We need something under the robot base's iron roof to hold the foot of the cable harness on the waist axis. Take the waist axis and the floor as datum, x forward, y left.

The harness sits in a clip 20 mm wide, centred at z 75. The clip's flat tail lies against a face at y −28 and takes an M6 screw at x −35. The roof's underside is at z 206. It has a 100 mm hole round the axis, and solid iron from there to about radius 110. Two screw heads, 18 mm across and 10 mm proud, hang from the roof at (−57, −48) and (−13, −74), and must stay free.

Allow for an 80 N pull on the harness in any direction. The space is dry and still. 400 a year.

The clip has to hang 131 mm below the roof, and the way up to solid iron leads between two screw heads. A strip 20 mm wide, centred on x −35, passes them with about 3 mm to spare.

I make it from 5 mm S235, laser-cut and bent once with a 5 mm inside radius. The leg's face lies at y −28 for the clip, with a 6.6 mm hole at z 75. The top runs outward under the roof to y −96 and takes two M5 screws at y −56 and −86, both outside the roof's hole.

The worst pull is toward the top's free end and partly down, because both bend the strip at the first M5 hole. There 14.5 mm of width is left: 80 N × 140 mm / 60 mm³ = 187 MPa, against a yield of 235. A 4 mm strip would yield, so I wouldn't go thinner. Zinc plating keeps rust off.

The model, in CadQuery:

```python
"""Harness hanger."""

import cadquery as cq

CLEARANCE = {3: 3.4, 4: 4.5, 5: 5.5, 6: 6.6, 8: 9, 10: 11, 12: 13.5}

BASE_ROOF = 206
CLIP_BORE, CLIP_WALL, CLIP_WIDTH, CLIP_TAIL = 50, 3, 20, 35  # a DIN 3016 clip
CLIP_SCREW = 6
RISER_FOOT = 85
FOOT_CLIP_Z = RISER_FOOT - CLIP_WIDTH / 2
HANGER_SHEET, HANGER_BEND, HANGER_WIDTH, HANGER_END = 5, 5, 20, 96  # it hangs from the roof, between two screw heads, and holds the harness's clip
HANGER_FACE, HANGER_BOTTOM = CLIP_BORE / 2 + CLIP_WALL, RISER_FOOT - CLIP_WIDTH
HANGER_SCREW, HANGER_SCREW_SPOTS = 5, [(-CLIP_TAIL, -56), (-CLIP_TAIL, -86)]

inner_y, inner_z = -HANGER_FACE - HANGER_SHEET, BASE_ROOF - HANGER_SHEET

hanger = (
    cq.Workplane("YZ", origin=(-CLIP_TAIL, 0, 0))
    .polyline([
        (-HANGER_FACE, HANGER_BOTTOM),
        (-HANGER_FACE, BASE_ROOF),
        (-HANGER_END, BASE_ROOF),
        (-HANGER_END, inner_z),
        (inner_y, inner_z),
        (inner_y, HANGER_BOTTOM),
    ])
    .close()
    .extrude(HANGER_WIDTH / 2, both=True)
    .edges("|X and >Y and >Z")
    .fillet(HANGER_BEND + HANGER_SHEET)
    .edges(cq.selectors.NearestToPointSelector((-CLIP_TAIL, inner_y, inner_z)))
    .fillet(HANGER_BEND)
)

roof_holes = (
    cq.Workplane("XY", origin=(0, 0, inner_z))
    .pushPoints(HANGER_SCREW_SPOTS)
    .circle(CLEARANCE[HANGER_SCREW] / 2)
    .extrude(HANGER_SHEET)
)
clip_hole = (
    cq.Workplane("XZ", origin=(-CLIP_TAIL, -HANGER_FACE, FOOT_CLIP_Z))
    .circle(CLEARANCE[CLIP_SCREW] / 2)
    .extrude(HANGER_SHEET)
)

result = hanger.cut(roof_holes).cut(clip_hole)
```
